Design the base of an electric cylinder. It joins the foot joint to the motor plate and encloses the belt between them.

Datum: screw axis at the underside, x toward the motor.
- Foot joint, below: spigot Ø39.95 × 2; four M8 bolts at (±28, ±32), reaching 15.4 in.
- Motor plate, above: underside at 50; M5 screws at x = −46, 25 and 96, y = ±40, reaching 8 in; 4 mm dowels at (−10, 40) and (60, −40), 7 deep.
- Screw pulley: Ø62.4, from 23 up; its nut and the shaft end hang down to 10, within Ø16.
- Motor pulley: Ø36 at x = 63, from 20 up, sliding ±3 to tension the belt. Two bars, 60 × 10 × 8, slide with it under the plate at y = ±25.
- Thrust on the screw axis: 8.4 kN peak.
- The cylinder leans as it stands: the box's floor falls 8° toward the motor, and 15° toward +y on half the cylinders and −y on the others.
- Damp must be able to leave the belt's room. 600 a year.

The thrust passes through this box, so it is milled from solid 6061-T6, 160 × 96 × 50, and anodised with the fits masked. At 600 a year a casting would still need its mating faces, fits and threads machined.

The belt room is 66 wide, which leaves side walls of 15 with the M5 threads near their middle. The screws lie unevenly about the thrust line; in a pull the worst pair carries 8.4 × 46 / 71 / 2 = 2.7 kN each. Their threads are cut 12 deep.

The floor steps to suit what hangs above it. It lies at 22 over the two joint bolts on the motor's side, so their 19.5 deep threads stay blind. Under the motor pulley it drops to 17. A Ø70 well at 19 takes the screw pulley, and a Ø24 well at 8 its nut. The underside has a Ø40 × 2.5 recess for the spigot. Damp leaves through two Ø3 holes in the floor, at (92, 30) and (92, −30): the floor leans, and one or the other is at its low corner. A single hole under the motor pulley would lie 12 above that corner, and water would stand there and reach the pulley. The nut's well lies lower than the floor round it and would hold water about the nut, and the foot joint closes the underside there. So a Ø5 hole runs across the box, 10 up, and drains the well through whichever side is lower; it is drilled from both sides, which takes a clamping of its own. The Ø70 well keeps a puddle up to 3 deep, clear of its pulley.

The model, in OpenSCAD:

```openscad
// Belt housing. It is the belt's cover too. To change the belt, the load is propped, the motor plate's six screws are taken out and the cylinder is lifted off with its pulleys.

$fn = 96;
eps = 0.01;

LEAD_IN = 0.5;

function corners(x, y) = [[x, y], [-x, y], [-x, -y], [x, -y]];

YOKE_BOLTS = corners(28, 32);
RECESS_D = 40;
RECESS_H = 2.5;
BOX_L = 160;
BOX_W = 96;
BOX_H = 50;
BOX_X = 25;
BOX_CORNER = 1;
BOX_TAP_L = 19.5;
DECK_TAP_L = 12;
POCKETS = [[46.5, 103, 66, 22], [65.5, 65, 66, 17]];  // middle, length, width, floor
POCKET_R = 8.5;
WELLS = [[70, 19], [24, 8]];  // diameter and floor, for the screw's pulley and its nut; neither pulley has room to leave its key
DRAINS = [[92, 30], [92, -30]];  // let damp out of the belt's room, at its low corner whichever way the cylinder leans; the cylinder doesn't breathe through them
DRAIN_D = 3;
NUT_DRAIN_D = 5;  // from the nut's well out through both sides, as the foot joint closes the underside
NUT_DRAIN_Z = 10;
DECK_SCREWS = [for (x = [-46, 25, 96], y = [-40, 40]) [x, y]];
DOWELS = [[-10, 40], [60, -40]];
DOWEL_DEPTH = 8;
DOWEL_PRESS = 3.98;

module discs(spots, diameter) {
    for (spot = spots)
        translate(spot) circle(d = diameter);
}

// A flat-bottomed bore with its lead-in, sunk from z = 0, to subtract.
module seat(diameter, depth, lead_in = LEAD_IN) {
    rotate_extrude()
        polygon([
            [0, eps],
            [0, -depth],
            [diameter / 2, -depth],
            [diameter / 2, -lead_in],
            [diameter / 2 + lead_in, 0],
            [diameter / 2 + lead_in, eps]
        ]);
}

module rounded_box(x, length, width, radius = POCKET_R) {
    translate([x, 0])
        offset(r = radius)
            square([length - 2 * radius, width - 2 * radius], center = true);
}

module chamfered_box(length, width, height, corner) {
    linear_extrude(height)
        hull() {
            square([length - 2 * corner, width], center = true);
            square([length, width - 2 * corner], center = true);
        }
}

module housing() {
    difference() {
        translate([BOX_X, 0, 0])
            chamfered_box(BOX_L, BOX_W, BOX_H, BOX_CORNER);
        for (pocket = POCKETS)
            translate([0, 0, pocket[3]])
                linear_extrude(BOX_H) rounded_box(pocket[0], pocket[1], pocket[2]);
        for (well = WELLS)
            translate([0, 0, well[1]]) cylinder(d = well[0], h = BOX_H);
        translate([0, 0, -eps])
            linear_extrude(BOX_H) discs(DRAINS, DRAIN_D);
        translate([0, 0, NUT_DRAIN_Z])
            rotate([90, 0, 0])
                cylinder(d = NUT_DRAIN_D, h = 2 * BOX_W, center = true);
        translate([0, 0, BOX_H - DECK_TAP_L])
            linear_extrude(DECK_TAP_L + eps) discs(DECK_SCREWS, 5);
        translate([0, 0, BOX_H - DOWEL_DEPTH])
            linear_extrude(DOWEL_DEPTH + eps) discs(DOWELS, DOWEL_PRESS);
        translate([0, 0, -eps])
            linear_extrude(BOX_TAP_L + eps) discs(YOKE_BOLTS, 8);
        rotate([180, 0, 0]) seat(RECESS_D, RECESS_H);
    }
}

housing();
```
